A 14 mm motor shaft sits with 0.01 mm of play in a steel sleeve that is slit into four fingers, 16.97 mm across and 10 mm long, centred at z = 0. A part round the sleeve must close it so that the joint holds at least 4 N m, twice the largest torque, in both directions at 3,000 r/min. It turns in a round chamber 38 mm across, from z = −6 to 6; it is tightened outside the chamber with a hand tool and must release again when the motor is changed. The yearly need is 800.

One screw across a slit ring closes all four fingers and needs no access once the joint is in its chamber. I turn the ring from C45: 17 mm bore, 34 mm outside and 10 mm wide, which leaves 1 mm at each end.

An M4 screw of class 12.9 at 4.5 N m pulls with about 4.5 / (0.2 × 0.004) = 5,600 N. Counting only twice that force as grip, at a friction of 0.1 and 7 mm radius, gives 7.8 N m. Bending ring and fingers takes some of it, and the 4 N m still has room.

The screw lies 12 mm from the axis, with 1.25 mm of wall to the bore. Its head sits in a 7.4 mm notch and reaches 17.7 mm from the axis, clear of the chamber by 1.3 mm. The slit is 1.5 mm wide.

The part in CadQuery (millimetres):

```python
"""Clamp collar. Slit on +y; its screw draws the input shaft's sleeve onto the motor's shaft. Origin: its middle."""

import cadquery as cq

EDGE = 0.5
FINE = 0.3
CLEARANCE = {2: 2.2, 2.5: 2.7, 3: 3.4, 4: 4.5, 5: 5.5, 6: 6.6}
SLEEVE_D = 17
COLLAR_D, COLLAR_W, COLLAR_SLIT, CLAMP_OFFSET, CLAMP_SEAT, CLAMP_SINK = 34, 10, 1.5, 12, 4.5, 7.4

collar = (
    cq.Workplane("XY")
    .circle(COLLAR_D / 2)
    .circle(SLEEVE_D / 2)
    .extrude(COLLAR_W / 2, both=True)
    .edges(cq.selectors.RadiusNthSelector(0))
    .chamfer(EDGE)
    .edges(cq.selectors.RadiusNthSelector(-1))
    .chamfer(FINE)
)
collar = collar.cut(cq.Workplane("XY").box(COLLAR_SLIT, COLLAR_D, COLLAR_W, centered=(True, False, True)))

seat = cq.Workplane("YZ", origin=(CLAMP_SEAT, CLAMP_OFFSET, 0))
collar = collar.cut(seat.circle(4 / 2).extrude(COLLAR_D, both=True))
collar = collar.cut(seat.circle(CLEARANCE[4] / 2).extrude(-CLAMP_SEAT))

notch = (  # a notch for the screw's head
    cq.Workplane("YZ", origin=(CLAMP_SEAT, COLLAR_D / 2, 0))
    .slot2D(2 * (COLLAR_D / 2 - CLAMP_OFFSET) + CLAMP_SINK, CLAMP_SINK)
    .extrude(COLLAR_D)
)
collar = collar.cut(notch)

result = collar
```
